Our robot's wheel hubs are printed nylon, and a key would chew straight into them. Please design the piece between hub and axle; 10 a year.

Measure from the inboard face, where a 16.5 mm spacer ring bears. The axle is 12 mm, with a round-ended 4 × 4 × 16 key from 1.5 to 17.5 that stands 1.5 proud of the shaft. The axle ends at 18.5. A 25 mm washer and an end screw clamp the stack, so your part must reach just past that, to 19. Around it the hub offers a solid boss 38 mm across and 19 long, whose inside will be shaped to suit you and bonded on.

Peak torque is 4 Nm, in both directions. Keep the pressure on the nylon below 5 MPa, and don't rely on the glue for torque.

At 4 Nm the key pushes with 4,000/6 = 667 N. On the 1.5 × 12 mm of flat side between its round ends that is 37 MPa, far too much for nylon but easy for aluminium, so the metal takes the key and hands the torque on over a larger face.

I use 24 mm hexagon bar in 6061. Six flats, 16 mm long and loaded toward their corners, press the nylon with 2.6 MPa at the peak, without any glue. The bar already has the drive shape; it is sawn, bored to 12 mm and turned down to a 20 mm nose over the last 3 mm.

The step behind the nose stops the hub from sliding inward, and the end washer overlaps the hub and stops it outward. The length of 19 mm leaves the axle 0.5 mm short, so the screw clamps the bush and not the shaft's end. The keyway, 4 mm wide and 1.8 deep, is broached right through and clears the key's top by 0.3 mm.

The part in CadQuery (millimetres):

```python
"""Hub bush. Hexagon bar: the key drives it, the end screw clamps it, and its flats drive the nylon at 2.6 MPa. Its keyway faces +x."""

import math
import cadquery as cq


def cos(degrees):
    return math.cos(math.radians(degrees))


HUB_L = 19
BUSH_FLATS = 24
BUSH_HEX_L = 16
BUSH_NOSE = 20
AXLE_D = 12
KEY_W = 4
KEY_WAY = 1.8

EDGE = 0.5  # chamfer at the ends
STEP_EDGE = 0.3  # chamfer at the shoulder

bar_r = round(BUSH_FLATS / cos(30) + 0.1, 1) / 2
nose_r = BUSH_NOSE / 2
bore_r = AXLE_D / 2

# The half section of the turned piece, (radius, z)
section = [
    (bar_r - EDGE, 0),
    (bar_r, EDGE),
    (bar_r, BUSH_HEX_L - STEP_EDGE),
    (bar_r - STEP_EDGE, BUSH_HEX_L),
    (nose_r, BUSH_HEX_L),
    (nose_r, HUB_L - EDGE),
    (nose_r - EDGE, HUB_L),
    (bore_r + EDGE, HUB_L),
    (bore_r, HUB_L - EDGE),
    (bore_r, EDGE),
    (bore_r + EDGE, 0),
]

turned = cq.Workplane("XZ").polyline(section).close().revolve(360, (0, 0), (0, 1))
hexagon = cq.Workplane("XY").polygon(6, BUSH_FLATS / cos(30)).extrude(HUB_L)
keyway = cq.Workplane("XY").box(bore_r + KEY_WAY, KEY_W, HUB_L, centered=(False, True, False))

result = turned.intersect(hexagon).cut(keyway)
```
